Design the swinging blade for a robot mower. Four of them hang under a disc at 2,850 rpm, so we need 80,000 a year plus spares.

Each turns freely on a 6 mm shoulder whose axis is 66 mm from the disc's centre. The shoulder leaves 1.3 mm of height between a 12.5 mm boss above and a 9.5 mm screw head below. No point of the blade may pass 90.1 mm from the disc's centre, and we want the cut as close to that as possible. A guard stands about 97 mm out. The disc's rim is at 78 mm, and a blade that hits a stone should fold back to about there.

It cuts grass finely with little power, and must bend rather than shatter. The motor can turn the disc either way. Blades are replaced often, so they must be cheap and fit only by the hole.

A cheap blade in this number is blanked from strip. C45 can be stamped soft, then hardened and tempered to hold an edge yet stay tough. It is 1 mm thick, which leaves 0.3 mm of play on the shoulder.

The plate is 33.7 × 18 mm. Its end stands 22.2 mm from the hole's middle, and the spin takes up 0.1 mm of play. The corners are the farthest points, and one reaches farthest when the blade swings back by 22°: 66.1 + √(22.2² + 9²) = 90.05 mm from the disc's centre, within the limit of 90.1 mm. An end at 23.5 mm would keep to the limit only while the blade stands straight out; swung back by 21°, a corner would reach 66.1 + √(23.5² + 9²) = 91.3 mm, 1.2 mm too far. The price is a slightly narrower cut: straight out, the corners run at √(88.3² + 9²) = 88.8 mm. The hole is 6.2 mm, so the blade swings freely.

It weighs 4.0 g and pulls with 25.5 N, only 25.5 / 6 = 4.3 MPa on the shoulder. That low mass also keeps a blow on a stone small.

Both long edges are ground at 22° with a 0.1 mm land, thin enough to slice but not a foil that rolls over. Whichever way the disc turns, a sharp edge leads, so reversing it brings the second edge into use.

The part in build123d (millimetres):

```python
"""Blade. The origin is the middle of the hole, on the underside; x points away from the disc's centre and z up."""

import math
from build123d import *

CUT_D = 180
BLADE_PIVOT_R = 66
BLADE_LENGTH = 33.7
BLADE_WIDTH = 18
BLADE_T = 1
BLADE_HOLE = 6.2
BLADE_REACH = round(math.sqrt((CUT_D / 2 - BLADE_PIVOT_R) ** 2 - (BLADE_WIDTH / 2) ** 2), 1)  # sets the corners' reach at any angle of swing
BLADE_BEVEL, BLADE_LAND = 22, 0.1


def tan(degrees):
    return math.tan(math.radians(degrees))


CUT = Mode.SUBTRACT

half, land = BLADE_WIDTH / 2, BLADE_LAND
bevel = half - (BLADE_T - land) / tan(BLADE_BEVEL)
with BuildPart() as blade:
    with BuildSketch(Plane.YZ.offset(BLADE_REACH)):
        Polygon((-half, 0), (half, 0), (half, land), (bevel, BLADE_T), (-bevel, BLADE_T), (-half, land), align=None)
    extrude(amount=-BLADE_LENGTH)
    Cylinder(BLADE_HOLE / 2, 4 * BLADE_T, mode=CUT)

result = blade.part
```
